If a robot's elbow runs past its limit, this is what the lower arm's bracket hits. It must survive the drive and sacrifice itself in a crash.

It stands in an aluminium casting, in a bored socket of 26 mm, 40 deep, with an M4 thread 9.5 deep in the floor. The socket is 120 mm from the elbow's axis. The bracket's flank sweeps past from 3 mm above the socket's mouth upwards. It has two such flanks, flat, 88 mm to either side of the elbow's axis, and the pin meets them at a slant. A polyurethane sleeve, 21 mm bore, 32 outside and 28 long, is stretched over the part above the mouth.

The drive can push with 957 N m. A flank presses square to its face, so the lever about the elbow's axis is only √(120² − 104²) = 60 mm when the sleeve touches, and 68 mm with the sleeve squeezed flat. That makes 16 to 14 kN, friction left out, and it mustn't fold the pin. A crash brings 115 J. The socket yields at 31 kN, so this part has to give way well before that and then be changed on site. Coolant mist; 100 a year plus spares.

The pin needs a known bending force between 16 and 31 kN, and steel that bends far without breaking. So it is normalised S355, turned and left soft.

The foot is 25.96 mm across and fills the 40 mm socket. Above the mouth comes a neck of 18 mm, 14 long, then a 22 mm head up to 22 mm. As the pin bends, its top leans away, so the bracket bears on the head's lower edge and the lever is 14 mm. On a plain flank that would last for only about 2.5 mm of travel: the neck stands back just 2 mm from the head, and at a lean of 10° it would meet the bracket's own edge, 3 mm above the mouth.

An 8 mm hole for the screw head runs through the neck. On a head up to 30 mm the drive's 16 kN, spread by the sleeve, could act 22 mm up and bend the neck with 352 N m; it folds at about 306, and one of 17 mm at 250. So the head ends at 22 mm, and the fitter cuts the sleeve to 20. With the flanks milled back as below, they press the sleeve only from 14 to 20 mm up. The drive then acts 17 mm up, with 272 N m, and the neck holds about 280 with shear counted. Once the pin leans, folding it takes (18³ − 8³) / 6 × 345 / 14 = 22 kN by bending alone. With shear it is about 19, and up to 29 in a stronger bar that hardens as it bends, still below the socket's 31. At 19 kN, 115 J are spent in 6 mm, but on a plain flank the bracket's edge would be on the neck's root after 2.5 mm, with some 50 J gone. There the neck would have to shear, which takes 40 kN or more, and the socket might go first. Without the neck a 22 mm pin would hold 35 kN or more on the same lever, and the socket would go first.

So the pin needs room in the bracket, whose designer is asked to mill both flanks back by 8 mm, from their edge to 14 mm above the mouth, over the stretch from 52 to 92 mm down the arm from the elbow's axis. The neck then stays clear of them while the 115 J are spent. Until they are milled, a crash can still break the socket. The model below shows neither the sleeve nor the bracket.

The M4 screw only keeps the pin in. Its head lies 13 mm down in the foot, below the bend. A crash can kink the hole by some 25°, which bars the key, so saw the neck off close above the mouth first. Then undo the screw, drill the hole out to 8.5 mm, tap it M10 and draw the foot out on a bolt.

The part in CadQuery (millimetres):

```python
"""Elbow stop pin."""

import cadquery as cq

FIT = 0.04
CLEARANCE = {2: 2.2, 3: 3.4, 4: 4.5, 5: 5.5, 6: 6.6, 8: 9, 10: 11, 12: 13.5, 16: 18}
COUNTERBORE = {3: 6, 4: 8, 5: 10, 6: 11, 8: 15, 10: 18, 16: 36}
STOP_D = 22
STOP_SOCKET = 40
STOP_NECK_L = 14
STOP_FILLET = 1.5
PIN_FOOT, PIN_NECK, PIN_HEIGHT = 26, 18, 22

foot = (
    cq.Workplane("XY")
    .circle((PIN_FOOT - FIT) / 2)
    .extrude(-STOP_SOCKET)
    .faces("<Z").edges().chamfer(1)
    .faces(">Z").edges().chamfer(0.3)
)
neck = cq.Workplane("XY").circle(PIN_NECK / 2).extrude(STOP_NECK_L)
head = (
    cq.Workplane("XY", origin=(0, 0, STOP_NECK_L))
    .circle(STOP_D / 2)
    .extrude(PIN_HEIGHT - STOP_NECK_L)
    .faces(">Z").edges().chamfer(1.5)
)

part = (
    foot.union(neck)
    .union(head)
    .edges("%CIRCLE")
    .filter(lambda e: abs(e.radius() - PIN_NECK / 2) < 1e-6)
    .fillet(STOP_FILLET)
)

# The screw only keeps the pin in, and its head lies below the place that bends.
result = (
    part.faces(">Z")
    .workplane(origin=(0, 0, PIN_HEIGHT))
    .cboreHole(CLEARANCE[4], COUNTERBORE[4], PIN_HEIGHT + 13)
)
```
